We need a seal under the service hatch of a drone's electronics box. Fitters open the hatch between hires, and the aircraft is hosed down afterwards.

All sizes are from the common centre of hatch and opening:

- Hatch: flat, 188 x 148 mm, corner radius 20.
- Opening in the lid below: 150 x 110 mm, corner radius 14.
- Eight M3 screws at (±88, ±38) and (±30, ±68). Each passes through a steel shim ring, 6 mm across and 1 mm high, that lies between hatch and lid. The closed gap is therefore 1 mm everywhere.

The hatch is only 1.2 mm thick, so the seal mustn't push hard. It sees water, dust and traces of pesticide. Quantity: 200 a year.

A thin hatch on widely spaced screws calls for a soft seal. Closed-cell foam takes up no water and needs little force. At 1.5 mm thick, the 1 mm shims squeeze it by a third, however hard the screws are tightened.

The ring follows the hatch's outline and is 15 mm wide along its sides. Its inner edge stays 4 mm back from the opening, so that squeezed foam doesn't bulge into the fitter's way. The eight holes are 6.4 mm, which clears the shims by 0.2 all round. They leave 2.8 mm of foam outside each shim and 5.8 inside.

It is laser-cut from sheet, which needs no cutting die for 200 a year.

CAD program (FreeCAD, mm):

```python
"""Hatch gasket."""

import FreeCAD as App
import Part
from FreeCAD import Vector


def corners(x, y):
    return [(x, y), (-x, y), (-x, -y), (x, -y)]


HATCH, HATCH_R, HATCH_WAY, HATCH_WAY_R = (188, 148), 20, (150, 110), 14
LID_POSTS = corners(88, 38) + corners(30, 68)
GASKET_T = 1.5
SHIM_D = 6


def centred(size, radius, thickness):
    """A plate centred on the origin, with its upright edges rounded."""
    plate = Part.makeBox(size[0], size[1], thickness, Vector(-size[0] / 2, -size[1] / 2, 0))
    upright = [e for e in plate.Edges if e.BoundBox.ZLength > thickness / 2]
    return plate.makeFillet(radius, upright)


thickness = GASKET_T
holes = [(SHIM_D + 0.4, LID_POSTS)]

part = centred(HATCH, HATCH_R, thickness)
part = part.cut(centred([size + 8 for size in HATCH_WAY], HATCH_WAY_R, thickness))
for d, spots in holes:
    part = part.cut([Part.makeCylinder(d / 2, thickness, Vector(x, y, 0)) for x, y in spots])

result = part
Part.show(result)
```
